This part joins two folding propeller blades to a drone's motor. Datum: rotor axis, z up from the flat on the motor's bell.

- Bell: flat 46 mm across, four M4 threads on 25 × 29 mm. Beyond the flat it falls away, to z −1.5 at 38 mm radius.
- Shaft head: 15.97 mm across, 3 mm high, centres the part.
- Blades: eyes 35 mm across and 10 mm thick, a 1 mm washer on each face, pivots 42 mm either side of the axis. Each blade's edges flare, from 16.5 mm off its centre line at 4 mm from the pivot to 20 mm at 30 mm. A 4 mm plate closes them from above.
- Pivots: shoulder screws, 6 mm across and 20 mm long under the head, with disc springs in a 1.15 mm gap between head and plate, and M5 ends 9.5 mm long; their nuts, 6.2 mm high, go underneath.
- Each blade must stop 92.5° either side of straight.
- At 4,300 rpm each blade pulls 3.5 kN, about half of it through this part. Lift 200 N, torque 7.5 N m.
- Spray, grit. 1,600 a year.

Half a blade's pull, 1.75 kN, reaches each end through a 6 mm shoulder that enters 2.85 mm deep. That bears 1,750 / (6 × 2.85) = 102 MPa on the seat, so 7075-T6 is a safe choice. The arms are 22 mm wide and 5 mm thick; at the pivot hole 82 mm² remain, at 21 MPa.

Under the arms is a 50 mm boss, 6 mm high. It lifts the pivot nuts so that they end at z −0.2 and the screws' tips at z −1.35, just clear of the falling bell.

Two pillars, 20 mm from the axis, stop the blades. Their faces are 18 mm from the pivots, so the 17.5 mm eyes just turn past them. The flared edges do not: at 92.5° a pillar's corner, 11 mm off the arm's centre line, lies 11.8 mm along the blade from its pivot and 17.5 mm off the blade's centre line. The edge there is 16.5 + 7.8 × 3.5 / 26 = 17.5 mm off, so it meets the corner. The pillars end 0.3 mm below the top plate, which therefore clamps washers and eyes, not pillars.

The yoke is milled from plate in two set-ups. The 16 mm pilot and the pivot seats are cut in the same one, which keeps the blades true to the shaft. Four more openings take out metal round the pilot, two of them through the pillars.

The part in build123d (millimetres):

```python
"""Hub yoke. The flat on the bell, z = 0 in the brief, is at z = 71 here."""

import math
from build123d import *

PIVOT_R = 42
BELL_TOP = 71
HUB_SCREWS = [(sx * 12.5, sy * 14.5) for sx in (1, -1) for sy in (1, -1)]
SHAFT_HEAD = (16, 3)
HUB_D, HUB_W, HUB_Z = 50, 22, (77, 82)
HUB_OPENINGS = [*[((0, s * 16), 12) for s in (1, -1)], *[((s * 19, 0), 11) for s in (1, -1)]]  # place, diameter
PILLAR_X, PILLAR_L = 20, 8
BLADE_ROOT = 10
THRUST_T = 1
TOP_PLATE_T = 4
SPRING_GAP = 1.15
BLADE_Z = HUB_Z[1] + THRUST_T + BLADE_ROOT / 2
TOP_PLATE_Z = BLADE_Z + BLADE_ROOT / 2 + THRUST_T
PIVOT_D, PIVOT_L = 6, 20
UP = (Align.CENTER, Align.CENTER, Align.MIN)


def tan(degrees):
    return math.tan(math.radians(degrees))


def peg(at, d, z0, z1, draft=1):
    """A boss or core pin, d across at z0, that widens toward z1 (narrows, with a negative draft)."""
    length, base = abs(z1 - z0), Plane((*at, z0), z_dir=(0, 0, z1 - z0))
    return Solid.make_cone(d / 2, d / 2 + length * tan(draft), length, base) if draft else Solid.make_cylinder(d / 2, length, base)


PILLAR_TOP, HUB_SINK = TOP_PLATE_Z - 0.3, 1
PIVOT_SEAT = TOP_PLATE_Z + TOP_PLATE_T + SPRING_GAP - PIVOT_L

low, high = HUB_Z
with BuildPart() as yoke:
    with BuildSketch(Plane.XY.offset(low)) as plan:
        SlotCenterToCenter(2 * PIVOT_R, HUB_W)
        Circle(HUB_D / 2)
        fillet([v for v in plan.vertices() if abs(abs(v.Y) - HUB_W / 2) < 0.01 and abs(v.X) < HUB_D / 2], 6.5)
    extrude(amount=high - low)
    add(peg((0, 0), HUB_D, BELL_TOP, low, 0))
    with Locations((PILLAR_X, 0, high), (-PILLAR_X, 0, high)):
        Box(PILLAR_L, HUB_W, PILLAR_TOP - high, align=UP)  # the blades' stops
    with Locations((0, 0, high)):
        Hole(SHAFT_HEAD[0] / 2)
        for at, d in HUB_OPENINGS:
            with Locations(at):
                Hole(d / 2)
        with Locations(*HUB_SCREWS):
            CounterBoreHole(2.25, 4, HUB_SINK)
        with GridLocations(2 * PIVOT_R, 0, 2, 1):
            CounterBoreHole(2.6, PIVOT_D / 2, high - PIVOT_SEAT)

result = yoke.part
```
